Between the two planetary stages of a servo gearhead we need a piece that collects torque from three planets and passes it to the next stage's sun gear.

The planets' pins are 3 mm in diameter, at 0°, 120° and 240° and 7.5 mm from the axis. The sun has 12 teeth, module 0.5, 25° pressure angle, tips 7.0 mm across, each tooth 0.03 mm under theoretical thickness; one tooth stands at 15°. It must be fixed in the piece, ending flush with the planets' side. Both pins and sun are hardened where they run.

Along the axis there is 2.8 mm between the planets of the two stages. Round it, the ring gear's tooth tips form a 23.0 mm bore.

Torque is 1.4 N·m, or 1.9 when the pilot overpowers the servo, at 75 rpm in grease. Yearly need: 4,000.

The load is small: 1.9/(3 × 0.0075) = 84 N on each pin. Holding pins and sun square in a thin disc is the harder part, so I turn it from 42CrMo4, which keeps a press fit well.

The disc is 2.5 mm thick, leaving 0.15 mm to the planets on each side, and 22.4 mm across, leaving 0.3 mm to the ring's tips. The pin holes are reamed to 2.98 mm for a light press.

The sun sits in a broached hole of its own tooth shape, turned 15° from the first pin. The hole is 0.03 mm tight on the tips and on the tooth thickness, so it centres the sun and carries torque with no key, weld or extra length. It stays clear at the sun's roots. About 2.7 mm of steel remains between this hole and each pin, and 2.2 mm outside the pins.

The part in build123d (millimetres):

```python
"""Carrier."""

import math
from build123d import *

def polar(radius, angle, centre=(0, 0)):
    return (centre[0] + radius * math.cos(math.radians(angle)), centre[1] + radius * math.sin(math.radians(angle)))


PRESS = 0.03
LIGHT_PRESS = 0.01
EDGE = 0.3
MODULE, PRESSURE_ANGLE, BACKLASH = 0.5, 25, 0.03
SUN_TEETH = 12
PLANET_TEETH = 18
ORBIT, SUN_PHASE = MODULE * (SUN_TEETH + PLANET_TEETH) / 2, 180 / SUN_TEETH
INPUT_PLANETS = [0, 120, 240]
PLANET_PIN_D = 3.0
CARRIER_D = 22.4
CARRIER_T = 2.5


def tip_d(teeth):
    return MODULE * (teeth + 2)


CARRIER_OUT = [(CARRIER_D, 0), (CARRIER_D, CARRIER_T, EDGE)]


def contour(steps, inside=False):
    """(radius, z) along a turned contour, with its chamfers worked in."""
    out = []
    for k, (d, z, *cut) in enumerate(steps):
        here, face = Vector(d / 2, z), Vector(d / 2 + (1 if inside else -1), z)
        before = Vector(steps[k - 1][0] / 2, steps[k - 1][1]) if k else face
        after = Vector(steps[k + 1][0] / 2, steps[k + 1][1]) if k + 1 < len(steps) else face
        out += [here + (end - here).normalized() * cut[0] for end in (before, after)] if cut else [here]
    return [(p.X, p.Y) for p in out]


def section(outside, inside=None):
    """Half the section of a turned piece, to revolve about z."""
    bore = contour(inside, True) if inside else [(0, outside[0][1]), (0, outside[-1][1])]
    return Face(Wire.make_polygon([(r, 0, z) for r, z in contour(outside) + bore[::-1]]))


def flank(teeth, thicker, low, high):
    """(radius, angle from the tooth's middle) up one involute flank."""
    pitch, alpha = MODULE * teeth / 2, math.radians(PRESSURE_ANGLE)
    base, involute = pitch * math.cos(alpha), lambda a: math.tan(a) - a
    half = (math.pi * MODULE / 2 + thicker) / (2 * pitch) + involute(alpha)
    start = max(low, base)
    radii = [low] * (low < base) + [start + (high - start) * (k / 4) ** 1.5 for k in range(5)]
    return [(r, math.degrees(half - involute(math.acos(min(base / r, 1))))) for r in radii]


def spline_flank():
    """The carrier's hole, which grips the output sun by its tips and flanks."""
    return flank(SUN_TEETH, -BACKLASH - PRESS, MODULE * (SUN_TEETH / 2 - 1.15), (tip_d(SUN_TEETH) - PRESS) / 2)


def toothed(teeth, side, z=0.0, phase=0.0):
    """The face inside a toothed outline with that flank, a tooth's middle at the angle phase."""
    edges, step = [], 360 / teeth
    for middle in (phase + k * step for k in range(teeth)):
        rise, fall = ([Vector(*polar(r, middle + way * a), z) for r, a in side] for way in (-1, 1))
        for points in (rise, fall):
            edges += [Edge.make_line(*points[:2])] * (len(points) > 5) + [Edge.make_spline(points[-5:])]
        edges.append(Edge.make_three_point_arc(rise[-1], Vector(*polar(side[-1][0], middle), z), fall[-1]))
        edges.append(Edge.make_three_point_arc(fall[0], *(Vector(*polar(side[0][0], middle + a), z) for a in (step / 2, step - side[0][1]))))
    return Face(Wire(edges))


def sink_depth(mouth, d, cone=90):
    return (mouth - d) / 2 / math.tan(math.radians(cone / 2))


def holes(points, d, z0, z1, mouth=0.0, far_mouth=0.0, point=0.0, cone=90):
    """Drills from z0 to z1 at each point: countersunk to the diameter mouth at z0 and far_mouth at z1, or ending in a point of that depth."""
    way, r = math.copysign(1, z1 - z0), d / 2
    start = [(mouth / 2, z0), (r, z0 + way * sink_depth(mouth, d, cone))] if mouth else [(r, z0)]
    end = [(r, z1 - way * sink_depth(far_mouth, d)), (far_mouth / 2, z1)] if far_mouth else [(r, z1)]
    cutter = Solid.revolve(Face(Wire.make_polygon([(x, 0, z) for x, z in [(0, z0), *start, *end, (0, z1 + way * point)]])), 360, Axis.Z)
    with Locations(*points):
        add(cutter, mode=Mode.SUBTRACT)


with BuildPart() as carrier:
    revolve(section(CARRIER_OUT), Axis.Z)
    extrude(toothed(SUN_TEETH, spline_flank(), phase=SUN_PHASE), amount=CARRIER_T, dir=(0, 0, 1), mode=Mode.SUBTRACT)
    holes([polar(ORBIT, a) for a in INPUT_PLANETS], PLANET_PIN_D - 2 * LIGHT_PRESS, 0, CARRIER_T)

result = carrier.part
```
